An electronics box on a robot's column needs a seal under its lid. Weld spatter, dust and splashes reach it, and the lid comes off for service.

- The box's rim is 250 x 130 mm outside with 14 mm corners, and 222 x 102 mm inside with 10 mm corners.
- Six M4 screws hold the lid, at x = -100, 0 and 100 mm and y = ±58 mm from the middle.
- A metal spacer sits round each screw, 7 mm across and 2 mm high. It sets the gap between rim and lid.
- The lid is a thin aluminium sheet, so the seal must not bow it between screws 100 mm apart.
- 400 a year.

The gap is fixed at 2 mm, so what remains to choose is how hard the seal pushes. Solid rubber would need a high force and would lift a thin lid between its screws. Closed-cell EPDM foam yields easily and doesn't soak up water. At 3 mm thick it is squeezed by a third, which also takes up unevenness in rim and lid.

The ring covers the whole 14 mm rim, so it is easy to lay in place. Six 7 mm holes fit round the spacers and locate the gasket. On each side of a hole 3.5 mm of foam is left, so the seal runs past the screws both inside and outside.

One stroke of a steel-rule die cuts outline, opening and holes. Such a die is cheap enough for 400 a year.

The model, in CadQuery:

```python
"""Lid gasket."""

import cadquery as cq

RESOLVER_BOX = (250, 130, 55)
RESOLVER_WALL = 14
LID_SCREWS = [(x, y) for x in (-100, 0, 100) for y in (-58, 58)]
GASKET_T = 3
GASKET_HOLE = 7


def box_outline(inset=0):
    length, width, _ = RESOLVER_BOX
    return (
        cq.Workplane("XY")
        .rect(length - 2 * inset, width - 2 * inset)
        .extrude(GASKET_T)
        .edges("|Z")
        .fillet(10 if inset else 14)
    )


def make_lid_gasket():
    return (
        box_outline()
        .cut(box_outline(RESOLVER_WALL))
        .faces(">Z")
        .workplane(origin=(0, 0, GASKET_T))
        .pushPoints(LID_SCREWS)
        .hole(GASKET_HOLE)
    )


result = make_lid_gasket()
```
